The moving handle of a cable cutter swings 44° on this axle, inside a narrow housing. Heights are from the housing wall's inner face.
- Wall: 7.5 mm thick, behind that face, with a ground 6.00 mm bore. The axle is fitted from the back and must stay put in it.
- Handle: two hardened plates with 6.00 mm bores, at 0.15 to 2.15 mm and 5.35 to 7.35 mm.
- Cover: from 7.5 to 9.78 mm, also bored 6.00 mm. It goes on last, by hand, and nothing may stick out of it.
- Load: 7.2 kN across the axle at the hardest squeeze, shared by the two plates, at every stroke.
- Greased, but open to damp and grit.
- 10,000 a year.

The plates press on the axle with 7.2 kN / (2 × 2 × 6 mm²) = 300 MPa while they turn, so it needs a hard, ground surface: bearing steel 100Cr6 at 60 HRC, cold headed and then ground.

Held in the wall alone, it would bend under 7.2 kN × 3.75 mm, which is 1,300 MPa in a 6 mm pin. It therefore runs on through the cover, which props the far end, and stops flush with the cover's outer face, 17.28 mm from the shoulder.

The seat is 6.02 mm, a press fit in the wall. The journal beyond it is 5.96 mm, so that the handle turns freely and the cover drops on. A 9 mm head, 2 mm thick, bears on the wall's back and sets the depth. The free end tapers to 5.4 mm as a lead-in.

The part in CadQuery (millimetres):

```python
"""Axle, head down: z = 0 is the shoulder under its head, at the wall's back, so the wall's inner face lies at z = 7.5."""

import cadquery as cq

PRESS, RUN = 0.02, 0.04  # interference and play of ground pins in ground holes
WALL_T = 7.5
ROOM = 7.5
COVER_T = 2.28
AXLE_D = 6
AXLE_HEAD_D, AXLE_HEAD_H = 9, 2
AXLE_L = WALL_T + ROOM + COVER_T
AXLE = [(AXLE_HEAD_D - 0.8, -AXLE_HEAD_H), (AXLE_HEAD_D, 0.4 - AXLE_HEAD_H), (AXLE_HEAD_D, 0), (AXLE_D + PRESS, 0), (AXLE_D + PRESS, WALL_T - 0.5),
        (AXLE_D - RUN, WALL_T - 0.3), (AXLE_D - RUN, AXLE_L - 0.3), (AXLE_D - 0.6, AXLE_L)]

result = (
    cq.Workplane("XZ")
    .polyline([(0, AXLE[0][1]), *[(d / 2, z) for d, z in AXLE], (0, AXLE[-1][1])])
    .close()
    .revolve(360, (0, 0, 0), (0, 1, 0))
)
```
